- Surrounds the glass of an oven window and sets how hard its gaskets are squeezed.
- Glass: 366 x 226 x 4.76 mm. It must be free to grow, with at least 1 mm all round.
- Gaskets: silicone, 368.6 x 228.6 mm outside and 2 mm thick, one stuck to each face of the glass. Squeeze wanted: about 20%.
- The stack is clamped between a wall panel and an outer frame of 420 x 280 mm.
- Six M5 screws pass through, at 0 and ±196 mm across and ±126 mm up from the window's centre.
- Screw tension must not reach the glass.
- Warm, seen from outside; 30 a year.

Thickness is what matters here. Two gaskets at 80% of 2 mm plus the glass make 7.96 mm, and 7.94 mm plate is a stock size. Each gasket is left (7.94 - 4.76)/2 = 1.59 mm, a squeeze of 20%. Beyond that the screws clamp steel on steel, and the glass sees no more.

The ring is laser-cut from mild steel. Its outside matches the 420 x 280 mm frame. The opening is 369 x 229 mm, so the glass has 1.5 mm all round when centred. The gaskets stand 1.3 mm past its edge, so it keeps that much even if it sinks until they touch the steel. The opening leaves a 25.5 mm border with the screw centres 11.5 mm from the opening.

The 5.5 mm holes are smaller than the plate is thick, so they are drilled. Paint finishes the visible edge.

The part in build123d (millimetres):

```python
"""Window spacer."""

from build123d import *

PLATE_8 = 7.94
CLEAR = {3: 3.4, 4: 4.5, 5: 5.5, 6: 6.6, 8: 9, 10: 11, 12: 14}  # clearance holes
WINDOW = (420, 280)
SIGHT = (350, 210)
PANE = (366, 226)
WINDOW_SCREWS = [(x, y) for x in (-196, 0, 196) for y in (-126, 126)]
PANE_POCKET = (PANE[0] + 3, PANE[1] + 3)
Z = Vector(0, 0, 1)
STANDING = (Align.CENTER, Align.CENTER, Align.MIN)


def rod(d, length, way, points=((0, 0, 0),), mode=Mode.ADD):
    """Round bars that start at the points."""
    with Locations(*[Plane(p, z_dir=way).location for p in points]):
        Cylinder(d / 2, length, align=STANDING, mode=mode)


def drill(d, depth, way, points=((0, 0, 0),)):
    rod(d, depth, way, points, Mode.SUBTRACT)


def blank(width, height, thickness, radius=0):
    """A flat rectangle on z = 0."""
    with BuildSketch(mode=Mode.PRIVATE) as outline:
        RectangleRounded(width, height, radius) if radius else Rectangle(width, height)
    extrude(outline.sketch, amount=thickness)


def cut_out(width, height, points=((0, 0),), radius=0, plane=Plane.XY, depth=60):
    with BuildSketch(plane, mode=Mode.PRIVATE) as openings:
        with Locations(*points):
            RectangleRounded(width, height, radius) if radius else Rectangle(width, height)
    extrude(openings.sketch, amount=depth, dir=plane.z_dir, mode=Mode.SUBTRACT)


thickness = PLATE_8
opening = PANE_POCKET
hole = CLEAR[5]

with BuildPart() as ring:
    blank(*WINDOW, thickness, 4)
    cut_out(*opening, radius=3 if opening == SIGHT else 2)
    drill(hole, thickness, Z, WINDOW_SCREWS)

result = ring.part
```
